- Closes a servo's gearbox, holds the upper output bearing and hangs the servo in its frame.
- Datum: middle of the joint face, z up, x lengthwise.
- Below: an oval lip of radius 8.735 about x = ±10, 2.2 high, with a 0.6 mm seal cord round it.
- Output at x = -10: wheel 16.6 across, z 3.9 to 7.7; bearing 10 across, z 10.3 to 12.8, loaded with 210 N; 6 mm shaft with a 0.8 mm cord seal. The horn sits above z 14.5.
- A 2.02 mm pin on the wheel, 5.5 from the axis, rises to z 10.2 and must be stopped 95° each way from mid-travel, where it stands at x = -15.5.
- Gear at x = 1: 13.7 across, top at z 10.1. Gear at x = 10: 14.2 across to z 3.3, 9.6 to z 7.6, 5.9 to z 10.
- Two bushes, 4.01 across, at x = 1 and 10.
- Frame: four grommets with 4.5 mm necks on 49 × 10.
- Screws: M2 from below at (±17.8, ±7.8), M1.6 from above at (-3.1, ±7.8).
- Outdoors, dust and splashes. 2,000 a year.

Bearing seat, bush seats and register must agree with each other, so I mill them all from the joint side of a 6061-T6 block. The output bore only narrows on its way up: wheel room, bearing seat, seal pocket, then a 6.3 mm hole. A small cone leads the seal ring into its pocket.

The seat is 10.01 mm, so the outer ring slides in. Its shoulder is at z 12.9, 0.1 above the bearing, and the case never preloads the balls.

The gear rooms step up with the gears, with 0.3 mm round the output wheel and 1.4 mm of side wall there. A curved slot in the roof takes the pin, and its ends are the stops.

The ears are 2.5 thick. Their grommet seats open outward, so the grommets push in from the ends. The upper screws sit in side notches with a small seal under each head, because their holes open into the gear room. The nose is round, with three facets toward the other end. The finish is black anodising. A 10 µm film grows by about 5 µm on each face, which would take up the bearing's 0.01 mm of play, so the seats and the register are milled larger by that much and reach their sizes with the film on.

The model, in build123d:

```python
"""Top case."""

import math
from collections import namedtuple
from build123d import *

LENGTH, WIDTH = 40, 20
CORNER = 0.8  # chamfer of the upright corners
EAR_SPAN, EAR_T, EAR_R = 54.5, 2.5, 1.2
MOUNT_X, MOUNT_Y, MOUNT_D, MOUNT_GAP = 49, 10, 4.5, 2.5  # standard-size servo mounting: four open grommet seats
SHOULDER_H, TOP_H = 8, 12.5  # above the seam
NOSE_R = 10.3
STEPS = ((15.4, 13.5), (11.8, 14.5))  # diameter and height of the round steps at the output
SIDE_FACET_X, SIDE_FACET_TURN, SIDE_FACET_SLOPE = -2.5, 10, 45
END_FACET_X, END_FACET_SLOPE = 14.6, 49
BEVEL, FACET_BEVEL, BEVEL_SLOPE = 0.6, 0.3, 30
LEAD_IN = 0.3  # chamfer of the bearing seat, and height of the seal's cone
OUTPUT_X = -10
CENTRE_X, MOTOR_X = 1, 10  # the two gears and their bushes; the ovals run from OUTPUT_X to MOTOR_X
STOP_AT = 95
TOP_SCREW_X = -3.1
TOP_SCREW_Y = 7.8
TOP_NOTCH_W = 3.3
SCREW_SEAL_D = 2.55
SCREW_SEAL_H = 0.32
CASE_SCREW_X = 17.8
CASE_SCREW_Y = 7.8
Screw = namedtuple("Screw", "d pitch clear head_d head_h")
M16 = Screw(1.6, 0.35, 1.8, 3, 1.6)
M2 = Screw(2, 0.4, 2.2, 3.8, 1.2)  # low head
CASE_TAP = 5
TAP_RUN_OUT = 1.2
SEAT_R = 8.75
LIP_H = 2.2
LIP_GAP = 0.2
SEAL_R = 9.55
SEAL_H = 0.43
SCREW_BOSS_R, POCKET_R = 1.6, 1.6
GEAR_ROOM_R, GEAR_ROOM_H = 8.2, 6.8
WHEEL_ROOM_R, WHEEL_ROOM_H = 8.6, 8.1  # over the output wheel
ROOF_R, ROOF_TAIL_R, ROOF_H = 7.1, 5.1, 10.4  # over the gear at x = 1 and the hub of the gear at x = 10
STOP_R, STOP_SLOT_W = 5.5, 2.3  # the slot's roof also keeps the stop pin in its seat
SHAFT_SEAL_D = 7.3
SHAFT_SEAL_H = 1.1
SHAFT_HOLE_D = 6.3
SHAFT_SEAL_SLOPE = 30  # the cone that leads the ring into its pocket
BUSH_D = 4
BUSH_SEAT = 1.5
PRESS = 0.02
Bearing = namedtuple("Bearing", "bore d w")
BEARING = Bearing(6, 10, 2.5)  # open MR106, static rating 218 N: 210 N at the motor's current limit, a third of that at the rated torque
RING_PLAY = 0.01
UPPER_SEAT = BEARING.d + RING_PLAY
PIN_SEAT = 2
STOP_PIN_D = PIN_SEAT + PRESS
UP = (Align.CENTER, Align.CENTER, Align.MIN)
DOWN = (Align.CENTER, Align.CENTER, Align.MAX)
MOUNTS = [(sx * MOUNT_X / 2, sy * MOUNT_Y / 2) for sx in (-1, 1) for sy in (-1, 1)]
CASE_SCREWS = [(sx * CASE_SCREW_X, sy * CASE_SCREW_Y) for sx in (-1, 1) for sy in (-1, 1)]
TOP_SCREWS = [(TOP_SCREW_X, s * TOP_SCREW_Y) for s in (-1, 1)]
PIN_PLACES = [(CENTRE_X, 0), (MOTOR_X, 0)]
MOUTH_H = LIP_H + LIP_GAP


def tan(angle):
    return math.tan(math.radians(angle))


def polar(r, angle):
    return r * math.cos(math.radians(angle)), r * math.sin(math.radians(angle))


def level(z):
    return Plane.XY.offset(z)


def corners(sketch):
    """The vertices of a sketch at which its outline turns left."""
    face, found = sketch.faces()[0], []
    for vertex in sketch.vertices():
        around = [Vector(vertex) + Vector(*polar(0.02, a)) for a in range(5, 360, 20)]
        if sum(map(face.is_inside, around)) < 8:
            found.append(vertex)
    return found


def case_outline(inset=0):
    with BuildSketch() as outline:
        Rectangle(LENGTH - 2 * inset, WIDTH - 2 * inset)
        chamfer(outline.vertices(), CORNER - inset * (2 - math.sqrt(2)))
    return outline.sketch


def oval(radius):
    with BuildSketch() as outline:
        SlotCenterToCenter(MOTOR_X - OUTPUT_X, 2 * radius)
    return outline.sketch


def ear_outline():
    with BuildSketch() as outline:
        RectangleRounded(EAR_SPAN, WIDTH, EAR_R)
    return outline.sketch


def screw_notches(width):
    """Slots from the top screws out through the sides."""
    with BuildSketch() as notches:
        with Locations(*[(x, y + math.copysign(width, y)) for x, y in TOP_SCREWS]):
            SlotCenterToCenter(2 * width, width, rotation=90)
    return notches.sketch


def gear_room():
    with BuildSketch() as room:
        add(oval(GEAR_ROOM_R))
        with Locations(*TOP_SCREWS):
            Circle(SCREW_BOSS_R, mode=Mode.SUBTRACT)
        fillet(corners(room), POCKET_R)
    return room.sketch


def roof_room():
    with BuildSketch() as room:
        with Locations((CENTRE_X, 0)):
            Circle(ROOF_R)
        SlotCenterPoint(((CENTRE_X + MOTOR_X) / 2, 0), (MOTOR_X, 0), 2 * ROOF_TAIL_R)
    return room.sketch


def stop_sweep():
    """Half the angle between the centres of the stop slot's ends."""
    return STOP_AT - math.degrees((STOP_SLOT_W - STOP_PIN_D) / 2 / STOP_R)


def stop_slot():
    with BuildSketch() as slot:
        SlotArc(CenterArc((OUTPUT_X, 0), STOP_R, 180 - stop_sweep(), 2 * stop_sweep(), mode=Mode.PRIVATE), STOP_SLOT_W)
    return slot.sketch


def slope_plane(at, heading, slope):
    """A plane through at that falls by slope toward heading."""
    out = polar(math.sin(math.radians(slope)), heading)
    return Plane(origin=at, z_dir=(*out, math.cos(math.radians(slope))))


def facet_edges(inset=0):
    """A point on the top edge of each facet, the way that it faces, and its slope."""
    edges = [((END_FACET_X - inset, 0), 0, END_FACET_SLOPE)]
    for side in (-1, 1):
        heading = side * (90 - SIDE_FACET_TURN)
        dx, dy = polar(inset, heading)
        edges.append(((SIDE_FACET_X - dx, side * WIDTH / 2 - dy), heading, SIDE_FACET_SLOPE))
    return edges


with BuildPart() as case:
    with BuildSketch(level(SHOULDER_H)):
        with Locations((OUTPUT_X, 0)):
            Circle(NOSE_R)
            Rectangle(LENGTH, WIDTH, align=(Align.MIN, Align.CENTER))
        Rectangle(LENGTH, WIDTH, mode=Mode.INTERSECT)
    extrude(amount=TOP_H - SHOULDER_H)
    for at, heading, slope in facet_edges():
        split(bisect_by=slope_plane((*at, TOP_H), heading, slope), keep=Keep.BOTTOM)
    walls = [((0, WIDTH / 2 - BEVEL), 90), ((0, BEVEL - WIDTH / 2), -90), ((BEVEL - LENGTH / 2, 0), 180)]
    for at, heading, *_ in walls + facet_edges(FACET_BEVEL):
        split(bisect_by=slope_plane((*at, TOP_H), heading, BEVEL_SLOPE), keep=Keep.BOTTOM)
    with BuildSketch(Plane.YZ.offset(OUTPUT_X)):
        Polygon((NOSE_R - BEVEL, TOP_H), (NOSE_R + BEVEL, TOP_H - 2 * BEVEL * tan(BEVEL_SLOPE)), (NOSE_R + BEVEL, TOP_H), align=None)
    revolve(axis=Axis((OUTPUT_X, 0, 0), (0, 0, 1)), revolution_arc=180, mode=Mode.SUBTRACT)
    for d, h in STEPS:
        with BuildSketch(Plane.YZ.offset(OUTPUT_X)):
            Polygon((0, TOP_H), (d / 2, TOP_H), (d / 2, h - BEVEL * tan(BEVEL_SLOPE)), (d / 2 - BEVEL, h), (0, h), align=None)
        revolve(axis=Axis((OUTPUT_X, 0, 0), (0, 0, 1)))
    # body and ears
    extrude(case_outline(), SHOULDER_H)
    with BuildSketch():
        add(ear_outline())
        with Locations(*MOUNTS):
            Circle(MOUNT_D / 2, mode=Mode.SUBTRACT)
        with Locations(*[(x + math.copysign(MOUNT_D / 2, x), y) for x, y in MOUNTS]):
            Rectangle(MOUNT_D, MOUNT_GAP, mode=Mode.SUBTRACT)
    extrude(amount=EAR_T)
    # top screws
    with BuildSketch(level(TOP_H - M16.head_h)):
        add(screw_notches(TOP_NOTCH_W))
    extrude(amount=M16.head_h, mode=Mode.SUBTRACT)
    with Locations(*TOP_SCREWS):
        Cylinder(M16.clear / 2, TOP_H, align=UP, mode=Mode.SUBTRACT)
    with Locations(*[(*at, TOP_H - M16.head_h) for at in TOP_SCREWS]):
        Cylinder(SCREW_SEAL_D / 2, SCREW_SEAL_H, align=DOWN, mode=Mode.SUBTRACT)
    # seal rebate, register for the middle case's lip, gear rooms and stop slot
    for outline, depth in ((oval(SEAL_R), SEAL_H), (oval(SEAT_R), MOUTH_H), (gear_room(), GEAR_ROOM_H), (roof_room(), ROOF_H), (stop_slot(), ROOF_H)):
        extrude(outline, depth, dir=(0, 0, 1), mode=Mode.SUBTRACT)
    # output bore: wheel room, bearing seat, seal pocket
    seat_h, cone = ROOF_H + BEARING.w, LEAD_IN * tan(SHAFT_SEAL_SLOPE)
    with BuildSketch(Plane.YZ.offset(OUTPUT_X)):
        Polygon((0, 0), (WHEEL_ROOM_R, 0), (WHEEL_ROOM_R, WHEEL_ROOM_H), (UPPER_SEAT / 2 + LEAD_IN, WHEEL_ROOM_H), (UPPER_SEAT / 2, WHEEL_ROOM_H + LEAD_IN),
                (UPPER_SEAT / 2, seat_h), (SHAFT_SEAL_D / 2 + cone, seat_h), (SHAFT_SEAL_D / 2, seat_h + LEAD_IN), (SHAFT_SEAL_D / 2, seat_h + SHAFT_SEAL_H),
                (SHAFT_HOLE_D / 2, seat_h + SHAFT_SEAL_H), (SHAFT_HOLE_D / 2, STEPS[-1][1]), (0, STEPS[-1][1]), align=None)
    revolve(axis=Axis((OUTPUT_X, 0, 0), (0, 0, 1)), mode=Mode.SUBTRACT)
    # bush seats and case screw threads
    with Locations(*[(*at, ROOF_H) for at in PIN_PLACES]):
        Cylinder(BUSH_D / 2, BUSH_SEAT, align=UP, mode=Mode.SUBTRACT)
    with Locations(*CASE_SCREWS):
        Cylinder(M2.d / 2, CASE_TAP, align=UP, mode=Mode.SUBTRACT)
        Cylinder((M2.d - M2.pitch) / 2, CASE_TAP + TAP_RUN_OUT, align=UP, mode=Mode.SUBTRACT)

result = case.part
```
